The sliding fork of a bag gripper has two upright posts of 40 mm square steel tube, centred 205 mm either side of the middle. A cross tube with a 32 mm square opening joins them. An air cylinder pushes on that tube with 1,180 N, 100 mm from the middle.

If the cross tube's end joints crack, the fork must not come apart. Design a second tie that runs along the cross tube's centre line and through both posts, and can carry the whole push by itself. The posts can be drilled to suit. Keep within 360 mm of the middle on either side. Posts and cross tube are mild steel, and the fork is painted as a whole. One per gripper, 300 a year.

A plain round bar can be threaded through drilled posts and the cross tube after these are joined. At 25 mm it has 3.5 mm of room in the 32 mm opening. If the tube comes loose, it drops onto the bar and stays captive.

Take the bar as resting at the post centres, 410 mm apart, with the push 105 mm from one of them. The moment is 1,180 × 305 × 105 / 410 = 92 N m. On 1,534 mm³ that gives 60 MPa, which S235 bears easily.

The bar stands out beyond the posts, so it can be welded all round at their outer faces. It is 690 mm long, 120 mm beyond each post. Bright bar is true enough to enter a drilled hole, so it needs only sawing and a chamfer at each end. The chamfers are 1 mm at 45 degrees. Without them a saw burr would catch in the posts' holes, and sharp ends would stand out where they can cut a hand.

The part in build123d (millimetres):

```python
"""Fork shaft, along z from one end; the middle of the fork is at z = 345."""

from build123d import *

FORK_SHAFT = (25, 690)
END_CHAMFER = 1  # clears the saw burr for the posts' holes, and spares hands


def top(x, y, z):
    return Plane((x, y, z), x_dir=(1, 0, 0), z_dir=(0, 0, 1))


def disc(d, u=0, v=0):
    return Face(Wire.make_circle(d / 2, top(u, v, 0)))


def make_round_bar(d, length):
    with BuildPart() as bar:
        extrude(disc(d), length)
        chamfer(bar.edges().filter_by(GeomType.CIRCLE), END_CHAMFER)
    return bar.part


result = make_round_bar(*FORK_SHAFT)
```
